Two parallel rods guide the carriage of a torch lifter on ball bushings. All distances run from the outer face of the motor-side plate.

- Motor-side plate: 0 to 8 mm, through-bore 10.02 mm, M4 set screw from the side at 4 mm. The rod may not stand out beyond 0.
- Far plate: inner face at 284 mm, a 10.02 mm seat with its floor at 287 mm, then a 5.5 mm hole to the outer face at 292 mm. The rod must be held endwise here.
- Ball bushing, 10 mm bore, 29 mm long; its centre travels from 56.5 to 206.5 mm.
- Side load: 49 N per rod with the bushing at 206.5 mm.
- Bushing seals keep out most of the cutting dust.
- 1,600 rods a year.

Balls run directly on the rod, so it needs a hard, ground surface. Hardened 10 mm shafting is bought with that surface and only cut, faced and chamfered by 0.5 mm.

The length is 286 mm. The rod stands on the seat's floor at 287 mm and ends 1 mm inside the motor-side plate's outer face, so a length error there does no harm.

An M5 thread 13 mm deep, cut in the soft core, takes the screw that holds the rod endwise. The other end stays plain because it must slide through its plate before the set screw locks it.

With 49 N at 206.5 mm and the ends taken as free to tilt, bending is 49 × 198.5 × 77.5 / 276 = 2.7 N m. On a section modulus of 98 mm³ that is 28 MPa.

The model, in CadQuery:

```python
"""Guide rod. Its plain end is z = 0, 1 mm inside the motor-side plate's outer face; Z points to the far plate."""

import cadquery as cq

PITCH = {2: 0.4, 2.5: 0.45, 3: 0.5, 4: 0.7, 5: 0.8, 6: 1.0}
TAP_DRILL = {2: 1.6, 2.5: 2.05, 3: 2.5, 4: 3.3, 5: 4.2, 6: 5.0}
LEAD_IN = 0.5
ROD_M = 5
FRAME_L = 292
PLATE_T = 8
ROD_D = 10
ROD_SEAT = 3
ROD_TAP = 13
ROD_X = 1
ROD_L = FRAME_L - PLATE_T + ROD_SEAT - ROD_X


def tap(body, d, depth):
    """A blind thread, drilled three pitches deeper."""
    return (
        body.faces(">Z").workplane(origin=(0, 0, 0))
        .hole(d, depth)
        .faces(">Z").workplane(origin=(0, 0, 0))
        .hole(TAP_DRILL[d], depth + 3 * PITCH[d])
    )


rod = (
    cq.Workplane("XY")
    .circle(ROD_D / 2)
    .extrude(ROD_L)
    .edges("%CIRCLE")
    .chamfer(LEAD_IN)
)
rod = tap(rod, ROD_M, ROD_TAP)

result = rod
```
